So that a wire spool doesn't run on when the feed stops, a spring presses a friction disc against the end of its plastic hub. Design that disc. The hub turns; its end face lies in a recess 34 mm across, around a 20 mm bore. The axle doesn't turn: there it is 18 mm in diameter with one flat 7 mm from its centre, which reaches 6 mm past the hub's face. The spring is 24 mm outside, of 2.5 mm wire, and presses with about 90 N. The disc must follow the hub's wear, yet never pass rotation on to the spring and its nut. Each of 400 machines a year uses one.

The disc must slide along the axle without turning, so its hole copies the axle's D shape: 18.6 mm across, with a flat 7.3 mm from the centre. The 0.3 mm of play all round lets it slide freely even with a zinc coat.

The outside is 32 mm, which leaves 1 mm in the recess. It rubs on the hub between 20 and 32 mm diameter, about 13 mm from the centre. With friction of 0.25 the drag is 0.25 × 90 × 13 = 290 N mm, or 0.3 N m, and the flat holds that easily.

At 3 mm thick, the disc stays flat under the spring and remains on the 6 mm length of the flat. It is laser cut from DC01 sheet, tumbled so that no burr scores the plastic, and zinc plated.

CAD program (build123d, mm):

```python
"""Brake washer."""

from build123d import *

DOWN = (Align.CENTER, Align.CENTER, Align.MAX)


def cut_holes(table):
    for row in table:
        with Locations(*[row.face.location * Pos(*spot) for spot in row.spots]):
            Cylinder(row.d / 2, row.depth, align=DOWN, mode=Mode.SUBTRACT)
            if row.lead:
                Cone(row.d / 2, row.d / 2 + row.lead, row.lead, align=DOWN, mode=Mode.SUBTRACT)


def outline(points, plane=Plane.XY):
    """A sketch through points; a third number rounds that corner."""
    if sum(a[0] * b[1] - a[1] * b[0] for a, b in zip(points, points[1:] + points[:1])) < 0:
        points = points[::-1]
    with BuildSketch(plane) as sketch:
        with BuildLine():
            Polyline(*[p[:2] for p in points], close=True)
        make_face()
        for p in points:
            if len(p) > 2:
                fillet(sketch.vertices().sort_by_distance((*p[:2], 0))[0], p[2])
    return sketch.sketch


def slab(shape, plane, amount, taper=0, mode=Mode.ADD, edge=0):
    """Extrudes an outline (points or a sketch) from a plane, with draft; edge rounds the far end."""
    with BuildPart() as prism:
        extrude(outline(shape) if isinstance(shape, list) else shape, amount=abs(amount), taper=taper)
        if edge:
            fillet(prism.faces().sort_by(Axis.Z)[-1].edges(), edge)
    add(plane * (prism.part if amount > 0 else prism.part.mirror(Plane.XY)), mode=mode)


def rectangle(u0, u1, v0, v1, r=0):
    return [(u, v, r) if r else (u, v) for u, v in ((u0, v0), (u1, v0), (u1, v1), (u0, v1))]


def plate(shape, thickness, table=()):
    with BuildPart() as flat:
        slab(shape, Plane.XY, thickness)
        cut_holes(table)
    return flat.part


def pierced(shape, holes=(), windows=()):
    """A flat outline less round holes (diameter, spots) and other outlines."""
    with BuildSketch() as flat:
        add(outline(shape) if isinstance(shape, list) else shape)
        for d, spots in holes:
            with Locations(*spots):
                Circle(d / 2, mode=Mode.SUBTRACT)
        for window in windows:
            add(outline(window) if isinstance(window, list) else window, mode=Mode.SUBTRACT)
    return flat.sketch


def disc(d):
    with BuildSketch() as flat:
        Circle(d / 2)
    return flat.sketch


STUB_D = 18
STUB_FLAT = 7
BRAKE_D = 32
BRAKE_T = 3

hole = pierced(disc(STUB_D + 0.6), windows=[rectangle(STUB_FLAT + 0.3, STUB_D, -STUB_D, STUB_D)])

result = plate(pierced(disc(BRAKE_D), windows=[hole]), BRAKE_T)
```
